A survey aircraft's launch hook is bolted through a 6 mm plate low in the belly. The battery tray, 3 mm thick, lies above it with a clear gap of 16 mm. If the hook lands on a stone, about 200 N comes up through the plate, and the surrounding foam would let the plate rise until the hook's stud met the battery.

Design the piece that ties plate and tray together. One stands on each side of the stud, its middle plane 16 mm from the stud's axis and running fore and aft. The stud carries an 18 mm washer and reaches 10 mm above the plate. Plate and tray may both be slotted to suit. It stands inside the body, but the plate's underside is open to the cord's channel in the belly and gets wet on damp grass. Two per aircraft, so 2,000 a year.

This is a short strut that must also locate itself while the glue sets. Laser-cut plywood, 6 mm thick, stands without buckling at this height and glues well to wooden neighbours.

The body is 36 mm long and 16 high, so it fills the gap and keeps the stud 6 mm below the tray. A 20 mm tab runs through the plate below and the tray above, 25 mm from end to end, flush with both outer faces. The tabs hold the web in place and stop it sliding under the cord's pull. The lower tab's end lies bare in the plate's wet underside, so it must be sealed with epoxy resin once the web is glued in.

The 8 mm shoulders beside each tab carry the blow. Two webs give 2 × 16 × 6 = 192 mm², so 200 N presses the plywood at about 1 MPa. With webs 6 mm thick, 26 mm stays free between them, enough for the washer.

The model, in build123d:

```python
"""Hook web. It stands on y = 0, with a tab through the plate below and one through the tray above."""

from build123d import *

PLY = 3
FLOOR = 46
WELL_FLOOR = 24
SEAT = 2  # depth of the moulded seats that locate the trays and the hook plate
TRAY_Z, PLATE_Z = FLOOR - SEAT, WELL_FLOOR - SEAT
HOOK_PLATE_T = 6
HOOK_WEB = 36
HOOK_WEB_T = 6
HOOK_WEB_TAB = 20

high = TRAY_Z - PLATE_Z - HOOK_PLATE_T
with BuildPart() as web:
    with BuildSketch():
        Rectangle(HOOK_WEB, high, align=(Align.CENTER, Align.MIN))
        with Locations((0, -HOOK_PLATE_T)):
            Rectangle(HOOK_WEB_TAB, HOOK_PLATE_T + high + PLY, align=(Align.CENTER, Align.MIN))
    extrude(amount=HOOK_WEB_T)

result = web.part
```
